Right half of a yoke that turns with its pan servo and carries a tilting plate. Datum: pan axis x = y = 0, seam at x = 0, the left half's underside z = 0, y to the rear.

- Pan servo, astride the seam: case 12.2 mm wide, y -16.7 to 6.1, passing down through the yoke's floor. Ears y -21.45 to 10.85, z 1.25 to 3.75. It must sit without play.
- Left half: two spigots, 3.6 mm across and 1.5 mm long, at y -20 and 9.4, z 6.8, bored for 2 mm screws.
- Tilt axis: y -28, z 27. The plate's eye turns there, bore 4.65 mm, x 16.6 to 18.0.
- Tilt servo: swings inside, out to x 13.3.
- Tilting plate: upright, its back 6.1 mm in front of the tilt axis, and swings from 60° down to 90° up. Above the axis it reaches across the arm; below, it narrows to x 12.8 and passes inside.

The tilt axis carries 0.35 N, plus handling by children. Indoors. We build 20,000 a year.

Between the swinging servo at x = 13.3 and the eye at 16.6 there is 3.3 mm for the arm. I make it 2 mm thick, from x = 14 to 16. A 0.2 mm boss leaves the eye 0.4 mm of end play. The pin is 4.4 mm across and 2.6 mm long, so it passes right through the eye.

The piece is ABS, injection moulded along x, so the pin, the five-sided window, the sockets and the screw holes all come out without slides. Where the mould halves shut on each other in the floor opening, the edges lean 3°.

The servo's pocket is 6.3 mm deep for half a case of 6.1. Two ribs reach in to 6.05 and crush slightly, which takes up the play. The ears lie in a slot above a floor about 1.2 mm thick. Sockets of 3.7 mm take the spigots, and 4.2 mm counterbores sink the screw heads to x = 7. A slanted band with two gussets joins cradle and arm.

CAD program (CadQuery, mm):

```python
"""Yoke pin half."""

import math
import cadquery as cq

DRAFT = 1  # degrees, on deep moulded walls
SLOPE = math.tan(math.radians(DRAFT))
SHUT_OFF = 3  # degrees, on edges along which one half of a mould shuts on the other
LEAD_IN = 0.3
EDGE = 0.2  # the sockets are this much deeper than the spigots are long
BLEND = 0.4  # rounded edges and roots of mouldings
SCREW_CLEAR = 2.2
SERVO_L = 22.8
SERVO_W = 12.2
SERVO_NOSE = 6.1  # output axis from the nearer end
SERVO_MID = SERVO_L / 2 - SERVO_NOSE  # from the axis to the case's middle
EARS_L = 32.3
EAR_T = 2.5
CRADLE_L = 35.6
CRADLE_HALF = 9.25
CRADLE_R = 2
CRADLE_FLOOR = 1.25  # under the servo's ears
CRADLE_FRONT = -SERVO_MID - CRADLE_L / 2
CRADLE_REAR = -SERVO_MID + CRADLE_L / 2
CRADLE_PLAY = 0.1  # a side, at the mouth of the servo's pocket
FLOOR_PLAY = 0.4  # likewise in the floor, whose window leans by the shut-off angle
POCKET_DEPTH = SERVO_W / 2 + 0.2
CRUSH_RIB = (0.8, 0.25, 16)  # width, height, pitch: two in each half bear on the servo's side
SPIGOT = (3.6, 1.5)  # diameter, length: round each screw, to line the halves up
SPIGOT_PLAY = 0.1
DECK_Z = 9.8
DECK_HALF = 11.2
DECK_BEVEL = 1.8  # at the seam
BEVEL_DRAFT = 1.5  # its lower edge, the parting line, then rises by the shut-off angle
SHELF = (11.7, 7.5)  # outer edge, underside
ARM_IN = 14
ARM_OUT = 16
KNEE_IN = 13.3
KNEE_OUT = 11.9
TILT_Y = -28
TILT_Z = 27
TIP_R = 5
NECK_R = 2
SHOULDER = (-13.6, 29.9)  # where the top edge turns into the slope
HEEL_Z = 9.3  # where the slope meets the rear end
WINDOW = [(-18.2, 12.5), (-3.9, 12.5), (-3.9, 14.9), (-12.2, 22.5), (-18.2, 22.5)]
WINDOW_R = 1.2
GUSSET_PITCH = 14.2
GUSSET_T = 1.3
GUSSET_H = 2.6
YOKE_SCREW_PITCH = 29.4
YOKE_SCREW_Z = 6.8
YOKE_SCREW_SEAT = 7
YOKE_COUNTERBORE = 4.2
PIN_D = 4.4
PIN_L = 2.6
PIN_BOSS = (7, 0.2)
YOKE_TOP = TILT_Z + TIP_R + 1
YOKE_OUTSIDE = [(0, -1), (CRADLE_HALF, -1), (CRADLE_HALF, SHELF[1]), (SHELF[0], SHELF[1] + 0.1), (ARM_OUT, KNEE_OUT), (ARM_OUT, YOKE_TOP)]
YOKE_INSIDE = [(ARM_IN, YOKE_TOP), (ARM_IN, KNEE_IN), (DECK_HALF, DECK_Z), (0, DECK_Z - DECK_HALF * SLOPE)]


def deck_bevels():
    """What is cut from both ends of the deck, out to the slanted band."""
    low = 2 * DECK_Z - KNEE_IN
    within = (
        cq.Workplane("XZ")
        .polyline([(-1, low), (2 * DECK_HALF - ARM_IN, low), (ARM_IN, KNEE_IN), (-1, KNEE_IN)])
        .close()
        .extrude(CRADLE_L, both=True)
    )
    return (
        cq.Workplane("YZ")
        .pushPoints([(CRADLE_FRONT, DECK_Z), (CRADLE_REAR, DECK_Z)])
        .polygon(4, 2 * DECK_BEVEL)
        .extrude(ARM_IN, taper=BEVEL_DRAFT)
        .intersect(within)
    )


def servo_pocket():
    """Half of the room for the pan servo and its ears, open to the seam."""
    wide, high, pitch = CRUSH_RIB
    ears = (0, -SERVO_MID, CRADLE_FLOOR + EAR_T / 2)
    pocket = (
        cq.Workplane("YZ", origin=ears)
        .rect(EARS_L + 4 * CRADLE_PLAY, EAR_T + POCKET_DEPTH * SLOPE)
        .extrude(POCKET_DEPTH, taper=DRAFT / 2)
    )
    for grow, depth, taper in ((0, POCKET_DEPTH, DRAFT / 2), (LEAD_IN, LEAD_IN, 45)):
        play = 2 * (CRADLE_PLAY + grow)
        pocket = pocket.union(
            cq.Workplane("YZ", origin=ears)
            .moveTo(0, DECK_Z / 2)
            .rect(SERVO_L + play, DECK_Z)
            .extrude(depth, taper=taper)
        )
    window = (  # window in the floor
        cq.Workplane("YZ", origin=ears)
        .moveTo(0, -EAR_T)
        .rect(SERVO_L + 2 * FLOOR_PLAY, 2 * EAR_T)
        .extrude(POCKET_DEPTH, taper=SHUT_OFF)
    )
    ribs = (
        cq.Workplane("XY", origin=(POCKET_DEPTH, -SERVO_MID, CRADLE_FLOOR / 2))
        .rarray(1, pitch, 1, 2)
        .ellipse(high, wide / 2)
        .extrude(DECK_Z - 2 * CRADLE_FLOOR)
    )
    return pocket.union(window).cut(ribs)


def yoke_half():
    """What both halves share, on the +x side of the seam."""
    lean = math.atan2(SHOULDER[1] - TILT_Z, SHOULDER[0] - TILT_Y) + math.acos(TIP_R / math.dist(SHOULDER, (TILT_Y, TILT_Z)))
    crown = (TILT_Y + TIP_R * math.cos(lean), TILT_Z + TIP_R * math.sin(lean))
    neck = (CRADLE_FRONT, TILT_Z - TIP_R)
    outline = (
        cq.Workplane("XY")
        .polyline([(TILT_Y, TILT_Z - TIP_R), neck, (CRADLE_FRONT, 0), (CRADLE_REAR, 0), (CRADLE_REAR, HEEL_Z), SHOULDER, crown])
        .threePointArc((TILT_Y - TIP_R, TILT_Z), (TILT_Y, TILT_Z - TIP_R))
        .close()
    )
    side = (
        cq.Sketch()
        .face(outline.val())
        .vertices("<Y")
        .fillet(CRADLE_R)
        .reset()
        .vertices(cq.selectors.NearestToPointSelector((*neck, 0)))
        .fillet(NECK_R)
        .reset()
        .vertices(cq.selectors.NearestToPointSelector((*SHOULDER, 0)))
        .fillet(NECK_R)
        .reset()
    )
    section = (  # cradle, shelf, slanted band and arm
        cq.Sketch()
        .polygon([*YOKE_OUTSIDE, *YOKE_INSIDE, YOKE_OUTSIDE[0]])
        .vertices(cq.selectors.NearestToPointSelector((*YOKE_OUTSIDE[2], 0)))
        .fillet(BLEND)
        .reset()
    )
    half = (
        cq.Workplane("YZ")
        .placeSketch(side)
        .extrude(ARM_OUT, taper=DRAFT)
        .faces(">X")
        .edges()
        .fillet(BLEND)
        .intersect(cq.Workplane("XZ").placeSketch(section).extrude(CRADLE_L, both=True))
        .cut(deck_bevels())
    )
    for end in (-1, 1):
        half = half.union(
            cq.Workplane("XZ", origin=(0, -SERVO_MID + end * GUSSET_PITCH / 2, 0))
            .polyline([(CRADLE_HALF, SHELF[1] - GUSSET_H), (SHELF[0], SHELF[1] + 0.1), (CRADLE_HALF, SHELF[1] + 0.1)])
            .close()
            .extrude(GUSSET_T / 2, both=True)
        )
    window = cq.Sketch().polygon([*WINDOW, WINDOW[0]]).vertices().fillet(WINDOW_R).reset()
    half = half.cut(
        cq.Workplane("YZ", origin=(ARM_OUT, 0, 0))
        .placeSketch(window)
        .extrude(DECK_HALF - ARM_OUT, taper=DRAFT)
    )
    rim = half.faces(">X").val().innerWires()[0].Edges()
    return half.newObject(rim).fillet(BLEND).cut(servo_pocket())


YOKE_SCREWS = [(-SERVO_MID + side * YOKE_SCREW_PITCH / 2, YOKE_SCREW_Z) for side in (-1, 1)]

tilt = (ARM_OUT, TILT_Y, TILT_Z)
half = (
    yoke_half()
    .union(cq.Workplane("YZ", origin=tilt).circle(PIN_BOSS[0] / 2).extrude(PIN_BOSS[1]))
    .union(cq.Workplane("YZ", origin=tilt).circle(PIN_D / 2).extrude(PIN_L))
    .faces(">X")
    .edges()
    .chamfer(LEAD_IN)
    .cut(
        cq.Workplane("YZ", origin=(YOKE_SCREW_SEAT, 0, 0))
        .pushPoints(YOKE_SCREWS)
        .circle(YOKE_COUNTERBORE / 2)
        .extrude(ARM_OUT - YOKE_SCREW_SEAT, taper=-DRAFT / 2)
    )
    .cut(cq.Workplane("YZ").pushPoints(YOKE_SCREWS).circle(SCREW_CLEAR / 2).extrude(YOKE_SCREW_SEAT))
    .cut(cq.Workplane("YZ").pushPoints(YOKE_SCREWS).circle((SPIGOT[0] + SPIGOT_PLAY) / 2).extrude(SPIGOT[1] + EDGE))
)

result = half
```
